A moulded nylon drone blade can't safely hang on its pivot by the nylon alone. Design the insert that carries its pull to the pivot bush.

The bush is 7.94 mm in diameter. Around it the blade's root is 8 mm thick and 24 mm wide, and it ends 11.4 mm behind the pivot. Outward it stays at least 6 mm thick along its middle for the first 20 mm. Nylon should cover the insert on every side, apart from the pivot's surroundings and the places where the mould holds it. The insert must not turn or shift while the nylon flows in.

A 60 g blade with its centre of mass 190 mm from the shaft pulls 2 kN at 4,000 rpm. It also swings on the bush when folded by hand. Quantity: 1,200 a year.

The pull is 2 kN, so I start at the bore. With an 8 mm hole in a 19 mm head, 3.04 mm thick, the section is 11 x 3.04 = 33 mm² and the stress 60 MPa. The pressure on the bush is 2,000 / (7.94 x 3.04) = 83 MPa. 7075-T6 takes both with a wide margin, and the thickness leaves about 2.5 mm of nylon above and below.

The nylon has to hold on without glue. It wraps the round heel, which pushes back against the pull, and it runs through a 5 mm key hole near the outer end.

The head tapers to a 14 mm round end, so the outline has no sharp corner to start a crack in the nylon. Left square, the edges along both faces, at the rim and at the key hole, could still start one. Tumbling rounds them to 0.3 mm, in stones small enough to work through the key hole. A 2 mm hole, 7.5 mm from the pivot, takes a second mould pin; with the one in the bore it fixes position and angle. The flat outline and the key hole are laser cut; the bore and the pin hole are drilled after the tumbling, so the bore keeps its full 3.04 mm on the bush.

CAD program (OpenSCAD, mm):

```openscad
/* Blade eye. It carries the blade's pull to the bush. The nylon wraps its heel and runs through its key hole; two pins hold it in the mould. */

$fn = 96;

BLADE_BUSH_D = 8;
EYE_T = 3.04;
EYE_D = 19;
EYE_REACH = 12;
EYE_TIP_D = 14;
EYE_KEY_X = 13.4;
EYE_KEY_D = 5;
EYE_PIN_X = 7.5;
EYE_PIN_D = 2;
EYE_EDGE = 0.3;  // rounded by tumbling, before the bore and the pin hole are drilled

eps = 0.01;
edge_steps = 8;

function arc(x, y, r, from, to) = [
    for (i = [0 : edge_steps])
        let (a = from + (to - from) * i / edge_steps)
            [x + r * cos(a), y + r * sin(a)]
];

// A disc with both rims rounded.
module rounded_disc(d) {
    x = d / 2 - EYE_EDGE;
    y = EYE_T / 2 - EYE_EDGE;
    rotate_extrude()
        polygon(concat(
            [[0, -EYE_T / 2]],
            arc(x, -y, EYE_EDGE, -90, 0),
            arc(x, y, EYE_EDGE, 0, 90),
            [[0, EYE_T / 2]]
        ));
}

// A through hole that flares into a rounded rim at both faces.
module rounded_hole(d) {
    x = d / 2 + EYE_EDGE;
    y = EYE_T / 2 - EYE_EDGE;
    rotate_extrude()
        polygon(concat(
            [[0, -EYE_T / 2 - eps], [x, -EYE_T / 2 - eps]],
            arc(x, -y, EYE_EDGE, 270, 180),
            arc(x, y, EYE_EDGE, 180, 90),
            [[x, EYE_T / 2 + eps], [0, EYE_T / 2 + eps]]
        ));
}

module eye() {
    difference() {
        hull() {
            rounded_disc(EYE_D);
            translate([EYE_REACH, 0, 0])
                rounded_disc(EYE_TIP_D);
        }
        translate([EYE_KEY_X, 0, 0])
            rounded_hole(EYE_KEY_D);
        for (hole = [[0, BLADE_BUSH_D], [EYE_PIN_X, EYE_PIN_D]])
            translate([hole[0], 0, 0])
                cylinder(d = hole[1], h = EYE_T + 2 * eps, center = true);
    }
}

eye();
```
